Eight spray nozzles in the wall of a wafer rinser's bowl need a common supply of deionised water, about 8 l/min at 2.1 bar, which nitrogen at up to 2.4 bar later blows out. The nozzles stand in a row along the bowl, 22.5 mm apart with the first 44 mm behind its front face, on a line 31 degrees above the horizontal on the right; their M8 shanks come through the wall, 309 mm across outside, and a 2 mm flat gasket, and end 11.2 mm beyond it. The tube arrives from the rear with a G1/4 fitting, the cabinet's side stands 171 mm to the right of the bowl's axis, the wall is warm at about 50 °C, nothing may rust or shed particles into the water, and 200 are made a year.

All eight nozzles should get the same pressure, in a material that leaves the water pure. I mill a 200 x 20 x 30 mm bar from PVDF plate, which at 200 a year needs no mould.

- **Gallery:** 8 mm bore. 8 l/min runs in at 2.7 m/s, whose dynamic pressure is 0.035 bar, under 2% of the supply. It is gun-drilled from the rear and stops 14 mm short of the front end, so no plug can leak.
- **Nozzle threads:** M8, 13.5 mm deep. The nozzles screw in from inside the bowl and clamp the bar, so it needs no other screws. The gallery's axis lies 19 mm above the base, which keeps its bore 3.8 mm clear of the shanks.
- **Section:** 20 mm leaves 3.4 mm of wall beside the G1/4 thread. With 30 mm of height, the outer corner stays 6 mm from the cabinet's side.

The part in FreeCAD (millimetres):

```python
"""Water manifold.

Its base, on the gasket, is z = 0, and z points away from the bowl. x runs along the bowl toward its front;
x = 0 is the middle of the nozzle row, 122.75 mm behind the bowl's front face.
"""

import FreeCAD as App
import Part
from FreeCAD import Vector

G18, G14, G12, G34, G1 = 9.73, 13.16, 20.96, 26.44, 33.25  # pipe threads G1/8, G1/4, G1/2, G3/4 and G1
THREAD = {3: (0.5, 2.5), 4: (0.7, 3.3), 5: (0.8, 4.2), 6: (1, 5), 8: (1.25, 6.8), 10: (1.5, 8.5), 12: (1.75, 10.2), 16: (1.5, 14.5),
          G18: (0.907, 8.8), G14: (1.337, 11.8), G12: (1.814, 19),
          G34: (1.814, 24.5), G1: (2.309, 30.75)}  # pitch, tap drill
RUN_OUT = 2.5  # pitches of drilled hole under a blind thread
X = Vector(1, 0, 0)
Z = Vector(0, 0, 1)
NOZZLE_COUNT = 8
NOZZLE_FIRST_W = -44
NOZZLE_PITCH = 22.5
NOZZLE_THREAD = 8
NOZZLE_TAP_DEPTH = 13.5
NOZZLE_W = [NOZZLE_FIRST_W - k * NOZZLE_PITCH for k in range(NOZZLE_COUNT)]
WATER_W = (NOZZLE_W[0] + NOZZLE_W[-1]) / 2
WATER_MANIFOLD = (200, 20, 30)
WATER_GALLERY_D = 8
WATER_GALLERY_L = 186
WATER_GALLERY_Z = 19
PORT_D = G14
PORT_DEPTH = 9.5


def drill(shape, d, depth, places, way=Z):
    for p in places:
        shape = shape.cut(Part.makeCylinder(d / 2, depth, p, way))
    return shape


def tapped(shape, d, depth, places, way=Z):
    """Blind threads, each with its tap drill's run-out."""
    pitch, core = THREAD[d]
    shape = drill(shape, d, depth, places, way)
    return drill(shape, core, depth + RUN_OUT * pitch, places, way)


NOZZLE_X = [Vector(w - WATER_W, 0, 0) for w in NOZZLE_W]

long, wide, high = WATER_MANIFOLD
manifold = Part.makeBox(long, wide, high, Vector(-long / 2, -wide / 2, 0))
manifold = drill(manifold, WATER_GALLERY_D, WATER_GALLERY_L, [Vector(-long / 2, 0, WATER_GALLERY_Z)], X)
manifold = tapped(manifold, PORT_D, PORT_DEPTH, [Vector(-long / 2, 0, WATER_GALLERY_Z)], X)
manifold = drill(manifold, NOZZLE_THREAD, NOZZLE_TAP_DEPTH, NOZZLE_X)
manifold = drill(manifold, THREAD[NOZZLE_THREAD][1], WATER_GALLERY_Z, NOZZLE_X)

result = manifold.removeSplitter()
Part.show(result)
```
